This rod end joins an adjustable push rod to the hand lever that locks a drone's arm.
- It turns on an 8 mm pin in a pressed-in bush, 10 mm outside and 6 mm long. Sizes count from the pin's centre.
- It works in a slot 6.6 mm wide, whose floor lies 8.5 mm from the centre. The slot's cheeks are rounded to 8.5 mm about the pin.
- The rod has an M6 x 0.75 thread. Its end stands 18 mm from the centre, and must be free to come 1 mm closer or move 1 mm away.
- At least 7 mm of thread must stay engaged.
- Thrust along the rod: 5.5 kN.
- The lever swings by hand, outdoors.
- Make 600 a year.

The slot allows only a thin eye, while the thread needs a round barrel, so the piece changes section between them. It is turned as a 15 mm ball on an 8 mm barrel, then flattened to 6.3 mm, which leaves 0.15 mm on each side in the slot. The flats run 12 mm from the pin, so the full barrel starts outside the 8.5 mm cheeks. The ball clears the slot's floor by 1 mm.

The barrel ends 26 mm from the pin and is tapped 10 mm deep. With the rod at 18 mm, 8 mm is engaged and 2 mm is left for adjustment.

Around the thread the barrel has (8² - 6²) x π/4 = 22 mm² of metal. At 5.5 kN that is 250 MPa, too much for mild steel, so it is 42CrMo4 with a black finish.

The part in CadQuery (millimetres):

```python
"""Lever eye."""

import cadquery as cq

LOCK_BUSH_D = 10
LINK_THICK = 6.3
LINK_EYE_R = 7.5
LINK_FLAT = 12
LINK_D = 6
LINK_BARREL = (8, 26)
LINK_TAP = 10
LINK_THREADS = {"lever": (0.75, 13), "ear": (0.5, 10)}  # pitch and length of the thread at each end of the rod; this eye takes the "lever" end


def tapped(d, depth, pitch):
    """The room of a blind tapped hole under z = 0, with the tap drill's run-on."""
    core, end = (d - pitch) / 2, depth + 2 * pitch
    return (
        cq.Workplane("XZ")
        .polyline([(0, 0), (0, -end - 0.6 * core), (core, -end), (core, -depth), (d / 2, -depth), (d / 2, 0)])
        .close()
        .revolve(360, (0, 0, 0), (0, 1, 0))
    )


pitch = LINK_THREADS["lever"][0]

barrel = cq.Workplane("XY").circle(LINK_BARREL[0] / 2).extrude(LINK_BARREL[1])
flats = (
    cq.Workplane("XY")
    .pushPoints([(0, s * (LINK_THICK / 2 + LINK_EYE_R)) for s in (-1, 1)])
    .box(2 * LINK_FLAT, 2 * LINK_EYE_R, 2 * LINK_FLAT)
)
bore = cq.Workplane("XZ").circle(LOCK_BUSH_D / 2).extrude(LINK_THICK, both=True)

eye = (
    cq.Workplane("XY")
    .sphere(LINK_EYE_R)
    .union(barrel)
    .cut(flats)
    .cut(bore)
    .cut(tapped(LINK_D, LINK_TAP, pitch).translate((0, 0, LINK_BARREL[1])))
)

result = eye
```
